This piece carries the motor, potentiometer and gears of a micro servo, between a cover below and a top case above. Heights are from the servo's base, x from mid-length, shafts on the centre line, in mm. The seams lie at 3.6 and 15.8, the upper one 23 × 11.5. From below, against faces at 14.8, come the motor (8 × 11.4, nose 3.2 × 0.6, x = −5.55) and the potentiometer (8 × 3.6, neck 2.6 × 1.9, x = 5.75; peg 1 × 0.7 at x = 8.75). A ground 1.2 × 10 steel pin at x = −0.25 ends at 23.5 and carries a 9.04 wheel from 16.0 to 16.8. Another wheel, starting at 17.05 above the potentiometer, pushes down with 50 N. Four 1 mm screws pass at (±9.9, ±4.15). A board's top lies at 3.0, and a grommet needs 4.5 × 2.1 above the lower seam at the potentiometer's end. We need 100,000 a year.

Three shafts have to keep their distances, so one 1 mm deck holds all their seats, and the whole piece is one polycarbonate moulding, parted at the deck.

The pin's bore is 1.195 mm, at most 0.005 tight on a pin ground to 0/−0.005, because polycarbonate cracks under lasting stress. It grips over about 2.2 mm and is closed below. A cross web 4 mm deep backs the boss. Nose and neck seats have 0.02 mm of play. Small crush ribs give way by 0.05 mm a side to motor and potentiometer, which takes up moulding scatter.

The 50 N lands on a raised ring, 4.6 mm across, topped at 17.0 so that it stands above the potentiometer's neck. It spans 250 degrees and is open toward the pin, since a full ring would foul the 9.04 mm wheel. Its 7.8 mm² sees 6.4 MPa.

Six ribs run on below the seam as tongues; they locate the cover and stop 0.1 mm above the board. The long screw holes taper from both ends, so their core pins meet half way.

The part in build123d (millimetres):

```python
"""Middle case."""

import math
from build123d import *

LENGTH, WIDTH, CORNER_R = 23, 11.5, 1.3
WALL, DRAFT = 1, 0.5  # the least wall that polycarbonate fills
EDGE_R, ROOT_R = 0.4, 0.25
LOW_SEAM = 3.6
HIGH_SEAM = 15.8
TOWER_TOP = 24
DECK_UNDER = HIGH_SEAM - WALL
PLAY = 0.05  # a side at lips and tongues, on the diameter at the potentiometer's peg, and at each thrust face of the gears
MIDDLE_WALL = WALL + PLAY  # at the lower seam, flush with the tongues inside
SEAT_PLAY = 0.02  # on the diameter, at the seats that set the distances between the shafts
END_PLAY = 0.1  # over the board and the centre pin
CRUSH = 0.05  # a side, on the small ribs that make a moulded seat tight
LEAD_IN, BORE_CHAMFER = 0.3, 0.12
OUTPUT_X = 5.75
CENTRES = 6
MOTOR_CENTRES = 5.3
PIN_X = OUTPUT_X - CENTRES
MOTOR_X = PIN_X - MOTOR_CENTRES
PIP_H = 0.6
SCREW_INSET = 1.6
SCREW_X, SCREW_Y = LENGTH / 2 - SCREW_INSET, WIDTH / 2 - SCREW_INSET
SCREW_PLACES = [(sx * SCREW_X, sy * SCREW_Y) for sx in (-1, 1) for sy in (-1, 1)]
SCREW_HOLE_D = 1.15
COLUMN_R = 1.5
BOSS_R = 1.4
RIB_T, TONGUE_Y, SEAT_RIB_Y = 1, 3.85, 4.15  # thickness, and inner faces at the lower seam
END_RIB_X = SCREW_X - COLUMN_R - PLAY - RIB_T / 2
TONGUE_RIBS = [(x, TONGUE_Y) for x in (-END_RIB_X, PIN_X, END_RIB_X)]
SEAT_RIBS = [(x, SEAT_RIB_Y) for x in (MOTOR_X, OUTPUT_X)]
GRIP_R, GRIP_L = 0.4, 3  # crush ribs on the seat ribs, which grip motor and potentiometer
LIP_H = 0.8
WEB_DEPTH = 4  # cross web between motor and potentiometer
PIN_D, PIN_L, PIN_PRESS = 1.2, 10, 0.005  # ISO 2338, ground to 0/-0.005; as light a press as polycarbonate bears for good, and shut in at both ends
PIN_BOSS_D, PIN_BOSS_DEPTH = 2.5, 2.3
PIN_SEAT_TOP = TOWER_TOP + PIP_H - WALL
PIN_TOP = PIN_SEAT_TOP - END_PLAY
THRUST_SEAT_D, THRUST_SEAT_ANGLE = 4.6, 250  # under the second gear, open toward the first wheel
MOTOR_D = 8
MOTOR_NOSE_D = 3.2
POT_D = 8
POT_NECK_D = 2.6
POT_PEG_D = 1
POT_PEG_R = 3
FACE_1 = 0.8
DECK_GAP, WHEEL_GAP = 0.2, 0.25
GEAR_1_Z = HIGH_SEAM + DECK_GAP
GEAR_2_Z = GEAR_1_Z + FACE_1 + WHEEL_GAP
BOARD_T = 0.8
BOARD_Z = 2.2
BOARD_TOP = BOARD_Z + BOARD_T
GROMMET_NECK_W = 4.5
NOTCH_H = 2.1  # the cover squeezes the grommet's neck onto the wires
UP = (Align.CENTER, Align.CENTER, Align.MIN)
DOWN = (Align.CENTER, Align.CENTER, Align.MAX)


def lean(height):
    """What a wall loses to its draft over that height."""
    return height * math.tan(math.radians(DRAFT))


LOW_INSET = lean(HIGH_SEAM - LOW_SEAM)
END_WALL_X = LENGTH / 2 - LOW_INSET  # outside of the end wall at the lower seam


def plan(z, inset=0):
    """The case's outline at height z, drawn in by inset."""
    with BuildSketch(Plane.XY.offset(z)) as outline:
        RectangleRounded(LENGTH - 2 * inset, WIDTH - 2 * inset, max(CORNER_R - inset, EDGE_R))
    return outline.sketch


def corner_blocks(radius):
    """Four blocks that reach from outside the corners to radius round each screw."""
    reach = 2 * SCREW_INSET
    with BuildSketch() as blocks:
        with GridLocations(2 * (SCREW_X + reach), 2 * (SCREW_Y + reach), 2, 2):
            RectangleRounded(2 * (reach + radius), 2 * (reach + radius), radius)
    return blocks.sketch


def room(mouth, end, inset, radius, ribs=(), floor_r=ROOT_R):
    """The drafted inside of the case from height mouth to end, between its screw columns and ribs."""
    grow = lean(abs(end - mouth))
    with BuildPart() as inside:
        with BuildSketch(Plane.XY.offset(mouth)):
            Rectangle(LENGTH - 2 * inset, WIDTH - 2 * inset)
        extrude(amount=end - mouth, taper=DRAFT)
        if floor_r:
            fillet(level_edges(inside, end), floor_r)
        with BuildSketch(Plane.XY.offset(end)):
            add(corner_blocks(radius + grow))
        extrude(amount=mouth - end, taper=DRAFT, mode=Mode.SUBTRACT)
        for x, y in ribs:
            with BuildSketch(Plane.XY.offset(end)), Locations((x, y + WALL), (x, -y - WALL)):
                Rectangle(RIB_T + 2 * grow, 2 * (WALL + grow))
            extrude(amount=mouth - end, taper=DRAFT, mode=Mode.SUBTRACT)
    return inside.part


def sector(z, x, inner, outer, start, angle):
    """Part of a ring about (x, 0) at height z, from start through angle."""
    with BuildSketch(Plane(origin=(x, 0, z))) as outline:
        with BuildLine():
            inside = CenterArc((0, 0), inner, start, angle)
            outside = CenterArc((0, 0), outer, start, angle)
            Line(inside @ 0, outside @ 0)
            Line(inside @ 1, outside @ 1)
        make_face()
    return outline.sketch


def rims(part, diameter, z):
    """The round edges of that diameter at height z."""
    return part.edges().filter_by(GeomType.CIRCLE).filter_by(lambda e: abs(2 * e.radius - diameter) < 0.02 and abs(e.arc_center.Z - z) < 0.001)


def level_edges(part, z):
    return part.edges().filter_by_position(Axis.Z, z - 0.001, z + 0.001).filter_by(Plane.XY)


def drum(x, diameter, z, top, edge_r=0):
    """A drafted round pad about (x, 0)."""
    with BuildPart() as body:
        with BuildSketch(Plane(origin=(x, 0, z))):
            Circle(diameter / 2)
        extrude(amount=top - z, taper=DRAFT)
        if edge_r:
            fillet(level_edges(body, top), edge_r)
    return body.part


with BuildPart() as case:
    # Walls, screw columns and ribs under the gear deck
    extrude(plan(HIGH_SEAM), amount=LOW_SEAM - HIGH_SEAM, taper=DRAFT)
    add(room(LOW_SEAM, DECK_UNDER, LOW_INSET + MIDDLE_WALL, COLUMN_R + 2 * PLAY, TONGUE_RIBS + SEAT_RIBS), mode=Mode.SUBTRACT)

    # Six ribs go on as tongues, which locate the cover and keep the board on its seats
    outer_y = WIDTH / 2 - LOW_INSET - MIDDLE_WALL
    with BuildSketch(Plane.XY.offset(LOW_SEAM)):
        for x, y in TONGUE_RIBS:
            with Locations((x, 0)), GridLocations(0, outer_y + y, 1, 2):
                Rectangle(RIB_T, outer_y - y)
    extrude(amount=BOARD_TOP + END_PLAY - LOW_SEAM, taper=4 * DRAFT)

    # Cross web with the pin's boss, and a thrust pad for gear 1
    with BuildSketch(Plane.XY.offset(DECK_UNDER)):
        with Locations((PIN_X, 0)):
            Rectangle(RIB_T, WIDTH - 2 * WALL)
    extrude(amount=-WEB_DEPTH, taper=DRAFT)
    with Locations((PIN_X, 0, DECK_UNDER)):
        Cone(PIN_BOSS_D / 2 - lean(PIN_BOSS_DEPTH), PIN_BOSS_D / 2, PIN_BOSS_DEPTH, align=DOWN)
    add(drum(PIN_X, PIN_BOSS_D, HIGH_SEAM, GEAR_1_Z - PLAY))
    with Locations((PIN_X, 0, PIN_TOP)):
        Cylinder((PIN_D - PIN_PRESS) / 2, PIN_L, align=DOWN, mode=Mode.SUBTRACT)
    with Locations((PIN_X, 0, GEAR_1_Z - PLAY)):
        Cone(PIN_D / 2 - LEAD_IN / 2, PIN_D / 2 + LEAD_IN / 2, LEAD_IN, align=DOWN, mode=Mode.SUBTRACT)

    # Lips that locate the top case between its screw bosses
    with BuildSketch(Plane.XY.offset(HIGH_SEAM)):
        with GridLocations(LENGTH - 2 * (WALL + PLAY) - RIB_T, 0, 2, 1):
            Rectangle(RIB_T, 2 * (SCREW_Y - BOSS_R - PLAY))
    extrude(amount=LIP_H, taper=DRAFT)
    chamfer(level_edges(case, HIGH_SEAM + LIP_H), LEAD_IN / 2)

    # Thrust seat of the second gear and the output, which stands higher than the potentiometer's neck
    seat = sector(HIGH_SEAM, OUTPUT_X, (POT_NECK_D + SEAT_PLAY) / 2, THRUST_SEAT_D / 2, -THRUST_SEAT_ANGLE / 2, THRUST_SEAT_ANGLE)
    extrude(seat, amount=GEAR_2_Z - PLAY - HIGH_SEAM, dir=(0, 0, 1))

    # Seats of the motor's nose and of the potentiometer's neck and peg
    for x, diameter in ((MOTOR_X, MOTOR_NOSE_D + SEAT_PLAY), (OUTPUT_X, POT_NECK_D + SEAT_PLAY), (OUTPUT_X + POT_PEG_R, POT_PEG_D + PLAY)):
        with Locations((x, 0, DECK_UNDER)):
            Cylinder(diameter / 2, WALL, align=UP, mode=Mode.SUBTRACT)
        chamfer(rims(case, diameter, DECK_UNDER), LEAD_IN / 2)

    # Crush ribs with a lead-in make both pockets tight
    for x, diameter in ((MOTOR_X, MOTOR_D), (OUTPUT_X, POT_D)):
        with Locations((x, 0, DECK_UNDER - GRIP_L)), GridLocations(0, diameter + 2 * (GRIP_R - CRUSH), 1, 2):
            Cylinder(GRIP_R, GRIP_L, align=UP)
            Cone(GRIP_R / 2, GRIP_R, 2 * LEAD_IN, align=DOWN)

    # Screw holes, drafted from both ends, and the grommet's notch
    half = (HIGH_SEAM - LOW_SEAM) / 2
    with Locations(Plane.XY.offset(LOW_SEAM + half)), Locations(SCREW_PLACES):
        Cone(SCREW_HOLE_D / 2, SCREW_HOLE_D / 2 - lean(half), half, align=DOWN, mode=Mode.SUBTRACT)
        Cone(SCREW_HOLE_D / 2 - lean(half), SCREW_HOLE_D / 2, half, align=UP, mode=Mode.SUBTRACT)
    chamfer(rims(case, SCREW_HOLE_D, LOW_SEAM), BORE_CHAMFER)
    with Locations((END_WALL_X, 0, LOW_SEAM)):
        Box(4 * WALL, GROMMET_NECK_W, NOTCH_H, align=UP, mode=Mode.SUBTRACT)

result = case.part
```
